- At the rear of a lathe spindle, this part joins the chuck cylinder to the hollow shaft and helps to keep coolant out. It turns at up to 5,000 rpm.
- Stations, in mm, run forward from the shaft's ground end face.
- Shaft: M64 × 1.5 from 0 to 14; ground register of 65.992 from 19 to 50.5; in it a 64.5 groove, 7 wide, at 29. Its bore of 56 must stay open for bars.
- Cylinder: centres on a 105 h5 rim; six M8 on 86, the first at the top. Its pull on the draw tube pushes this part forward.
- Fixed guard, fitted afterwards from the rear: bore 105.6 from 33 to 41, 112.6 from 41 to 49, with a 120 gutter from 38 to 44.
- A locknut ends at 52.
- Coolant spray and swarf; 500 a year.

The cylinder must run true at 5,000 rpm, and a thread alone does not centre well. The hub therefore slides onto the ground register with 0.008 play and screws up until its inner face meets the shaft's end. The cylinder's forward push goes into that face and not into the thread. Two M6 set screws lock the hub; they bear in the shaft's groove, so any burr stays clear of the register.

A front collar, 112 across and 9 long, forms a stepped labyrinth with the guard, with radial gaps of 0.3. Its rear edge stands in the middle of the gutter, so liquid that creeps in is flung there. The guard can still slide on, as nothing behind the collar exceeds 105.

I turn it from C45 tube and grind register, stop face, rim and cylinder face. Six M5 holes between the M8 threads take balancing screws. Blackening barely changes the ground sizes.

The part in OpenSCAD (millimetres):

```openscad
// Cylinder hub.
// z runs to the rear from the hub's front face, and x points up; the shaft's end face lies at z = 50.
// GUARD_Z, HUB_Z and SHAFT_END_Z count to the rear from the front of the spindle housing's flange.

$fn = 192;
eps = 0.01;

// [thread size, value]
PITCH = [[5, 0.8], [8, 1.25]];
CORE = [[5, 4.2], [8, 6.8]];
RELIEF_W = 2;
THREAD_RELIEF_W = 4;
BORE_D = 56;
GUARD_Z = 514;
GUARD_L = 49;
GUARD_WALL = 16;
REAR_GUTTER_Z = GUARD_L - GUARD_WALL / 2;
HUB_Z = 546;
HUB_L = 64;
HUB_D = 105;
FLINGER_D = 112;
HUB_SET_Z = 21;
HUB_SET_D = 6;
REGISTER_D = 66;
REGISTER_L = 32;
HUB_THREAD_D = 64;
SHAFT_END_Z = 596;
// [diameter, count, start angle]: M8 for the cylinder, M5 to balance
HUB_HOLES = [86, 6, 0];
HUB_TRIM_HOLES = [86, 6, 30];
HUB_TAP_DEPTH = 12;
HUB_STOP = SHAFT_END_Z - HUB_Z;
FLINGER_L = GUARD_Z + REAR_GUTTER_Z - HUB_Z;
END_CHAMFER = 1;
FLINGER_CHAMFER = 0.5;

// Half the section of the hub, with its grooves.
module section() {
    difference() {
        polygon([
            // outside
            [REGISTER_D / 2 + FLINGER_CHAMFER, 0],
            [FLINGER_D / 2 - FLINGER_CHAMFER, 0],
            [FLINGER_D / 2, FLINGER_CHAMFER],
            [FLINGER_D / 2, FLINGER_L],
            [HUB_D / 2, FLINGER_L],
            [HUB_D / 2, HUB_L - END_CHAMFER],
            [HUB_D / 2 - END_CHAMFER, HUB_L],
            // inside
            [BORE_D / 2 + END_CHAMFER, HUB_L],
            [BORE_D / 2, HUB_L - END_CHAMFER],
            [BORE_D / 2, HUB_STOP],
            [HUB_THREAD_D / 2, HUB_STOP],
            [HUB_THREAD_D / 2, REGISTER_L + 2],
            [REGISTER_D / 2, REGISTER_L + 1],
            [REGISTER_D / 2, FLINGER_CHAMFER]
        ]);
        translate([HUB_D / 2 - 1, FLINGER_L])
            square([10, RELIEF_W]);
        translate([HUB_THREAD_D / 2 + 0.25 - 10, HUB_STOP - THREAD_RELIEF_W])
            square([10, THREAD_RELIEF_W]);
    }
}

module around(pattern) {
    for (k = [0 : pattern[1] - 1])
        rotate([0, 0, pattern[2] + k * 360 / pattern[1]])
            translate([pattern[0] / 2, 0, 0])
                children();
}

// Blind thread; the core hole goes three pitches further.
module tapped(size, depth) {
    core_depth = depth + 3 * lookup(size, PITCH);
    translate([0, 0, -depth])
        cylinder(d = size, h = depth + eps);
    translate([0, 0, -core_depth])
        cylinder(d = lookup(size, CORE), h = core_depth + eps);
}

module hub() {
    difference() {
        rotate_extrude()
            section();
        translate([0, 0, HUB_L]) {
            around(HUB_HOLES)
                tapped(8, HUB_TAP_DEPTH);
            around(HUB_TRIM_HOLES)
                tapped(5, HUB_TAP_DEPTH);
        }
        translate([0, 0, HUB_SET_Z])
            rotate([0, 90, 0])
                cylinder(d = HUB_SET_D, h = FLINGER_D + 2, center = true);
    }
}

hub();
```
